Hold a 3.7 kg lead battery down on its support in a small rover, over bumps of 3 g (109 N upward).

Sizes from the middle of the battery's underside, x across the rover and y along it:
- The battery is 98 mm wide in y and 95 mm high.
- A foam pad 90 mm long in y, 30 mm wide and 5 mm thick lies between the battery's top and this part. It should be squeezed by 1.5 mm.
- The support offers M5 threads at x = 0, y = ±65, in tongues 30 mm wide that end at y = ±77, with their tops at z = 0.
- Live terminals stand on the battery's top at x = 62, y = ±25.
- The support has no walls in y, so this part must also keep the battery from sliding that way.
- Damp air. Needed: 20 a year.

One bent strip over the battery can hold it down and, with its legs, stop it sliding. I make it a hat section from 2 mm 5052 aluminium, laser cut and bent, then powder coated.

The legs' inner faces are at y = ±50, 1 mm clear of the battery. The top's underside is at 98.5 mm: 95 for the battery plus 3.5 for the squeezed pad. The feet match the tongues, 30 mm wide and out to ±77, with 6.6 mm holes for the M5 screws. At that width the strip's edge stays more than 45 mm from the terminals.

The top is the weakest place. If 109 N spreads over the pad and the feet are held only at their screws, it bends with 54.5 × (65 − 22.5) = 2,320 N mm. A 30 x 2 mm section then sees 116 MPa, about 60 percent of what the alloy yields at.

CAD program (build123d, mm):

```python
"""Battery strap."""

from build123d import *

SIDES = (1, -1)
SHEET, BEND_R = 2, 2
CLEAR = {2.5: 2.7, 3: 3.4, 4: 4.5, 5: 5.5, 6: 6.6, 8: 8.4}  # clearance holes
FOAM_T = 5
BATTERY_W = 98
BATTERY_H = 95
STRAP_W, STRAP_BOLT_Y, STRAP_END = 30, 65, 77
PAD_SQUEEZE = 1.5
STRAP_H = BATTERY_H + FOAM_T - PAD_SQUEEZE


def bent_section(*corners, thickness=SHEET, radius=BEND_R):
    """The section of a strip whose middle runs through the corners."""
    with BuildLine(mode=Mode.PRIVATE) as middle:
        FilletPolyline(*corners, radius=radius + thickness / 2)
    left, right = (middle.wire().offset_2d(thickness / 2, side=side, closed=False) for side in (Side.LEFT, Side.RIGHT))
    ends = [Edge.make_line(left @ t, min((right @ 0, right @ 1), key=lambda p: (p - left @ t).length)) for t in (0, 1)]
    face = Face(Wire([*left.edges(), *right.edges(), *ends]))
    return face if face.normal_at().Z > 0 else -face


leg = BATTERY_W / 2 + SHEET
half = [(-STRAP_END, SHEET / 2), (-leg, SHEET / 2), (-leg, STRAP_H + SHEET / 2)]
with BuildPart() as strap:
    with BuildSketch(Plane.YZ):
        add(bent_section(*half, *[(-y, z) for y, z in half[::-1]]))
    extrude(amount=STRAP_W / 2, both=True)
    fillet(strap.edges().filter_by(Axis.Z).filter_by(lambda e: abs(e.center().Y) > STRAP_END - 1), 5)
    with Locations(*[(0, end * STRAP_BOLT_Y) for end in SIDES]):
        Hole(CLEAR[6] / 2)

result = strap.part
```
